A low folding beach chair needs a front frame that stands on soft sand ahead of the sitter, holds up the front of the seat and gives an armrest on each side. From the seat's pivot axis, 133 mm above the sand, the backrest's pivot axis lies 368 mm behind and 76 mm above; both use 6 mm pins whose stacks take 19.05 mm of frame, and the frame's inner faces must stand 476 mm apart, since seat and back fold between them. At worst each backrest pin pulls 400 N rearward and 200 N upward while the sand pushes up with 530 N in all, in salt, sun and blown sand; the yearly need is 200,000.

Two pivots a side and a footing on sand can be had from one tube: a bar on the ground, two legs, two knees and two arms. I use S355, 19.05 x 1.2 mm, bent to a 50 mm radius, pierced and powder coated.

The legs rise at 50.5°, which puts the ground bar 102 mm ahead of the seat pivot, so a sitter at the seat's front edge stays behind it. Above that pivot each leg bends 44° into an arm that rises only 6.5°, flat enough for a forearm, and ends 18 mm past the backrest pin.

The knee is heavily loaded: 200 × 337 − 400 × 38 = 52 N·m, and 52,000 / 283 mm³ = 184 MPa, against 355 MPa yield.

The pin holes are 6.4 mm, for 0.4 mm of coating and play. A 3 mm hole under the middle of the ground bar lets water out. The tube weighs 0.83 kg.

CAD program (CadQuery, mm):

```python
"""Front frame, drawn with its legs flat along y and its origin in the middle of the ground bar; turned up by LEG_ANGLE about that bar, it stands as in use."""

from math import cos, radians, sin
import cadquery as cq

TUBE_D = 19.05
TUBE_R = TUBE_D / 2
WALL = 1.2
BEND_R = 50
DRAIN_D = 3  # of the drain under the middle of the ground bar
LEG_ANGLE = 50.5
LEG = 209
LEG_PIVOT = 160
ARM_ANGLE = 6.5
ARM_PIVOT = 339
ARM_TAIL = 18
FRAME_X = 221  # side tubes of the seat and the backrest, from the middle of the chair
WASHER_T = 0.8
DISC_FREE = 1
DISC_H = DISC_FREE - 0.2  # as fitted; it presses with about 600 N
SPACER_L = 6  # to the bottom of its saddle
LONG_D = 6
PIVOT_PLAY = 0.4  # powder and zinc take about 0.16 of it
LONG_HOLE = LONG_D + PIVOT_PLAY


def step(point, length, angle):
    """The point (y, z) that lies length away, at an angle from the y axis towards z."""
    return point[0] + length * cos(radians(angle)), point[1] + length * sin(radians(angle))


def way(angle):
    return (0, *step((0, 0), 1, angle))


ARM = ARM_PIVOT + ARM_TAIL
ARM_X = FRAME_X + TUBE_D + SPACER_L + DISC_H + WASHER_T
FRONT_KNEE = ARM_ANGLE - LEG_ANGLE


def bent_frame(half_width, wall, leg, holes, knee, run, drain):
    """A U of tube: its bar on the x axis, its legs along y, each bent on by knee into a further run."""
    side = [(0, 0), (leg, 0), step((leg, 0), run, knee)]
    points = [(-half_width, *p) for p in side[::-1]] + [(half_width, *p) for p in side]
    path = cq.Wire.makePolygon(points).fillet(BEND_R)
    frame = (
        cq.Workplane(cq.Plane(points[0], (1, 0, 0), way(knee + 180)))
        .circle(TUBE_R)
        .circle(TUBE_R - wall)
        .sweep(path)
    )
    pivots = (
        cq.Workplane("YZ")
        .pushPoints(holes)
        .circle(LONG_HOLE / 2)
        .extrude(half_width + TUBE_D, both=True)
    )
    drain_hole = (
        cq.Workplane(cq.Plane((0, 0, 0), (1, 0, 0), way(drain)))
        .circle(DRAIN_D / 2)
        .extrude(TUBE_D)
    )
    return frame.cut(pivots).cut(drain_hole)


result = bent_frame(
    half_width=ARM_X,
    wall=WALL,
    leg=LEG,
    holes=[(LEG_PIVOT, 0), step((LEG, 0), ARM_PIVOT, FRONT_KNEE)],
    knee=FRONT_KNEE,
    run=ARM,
    drain=-90 - LEG_ANGLE,
)
```
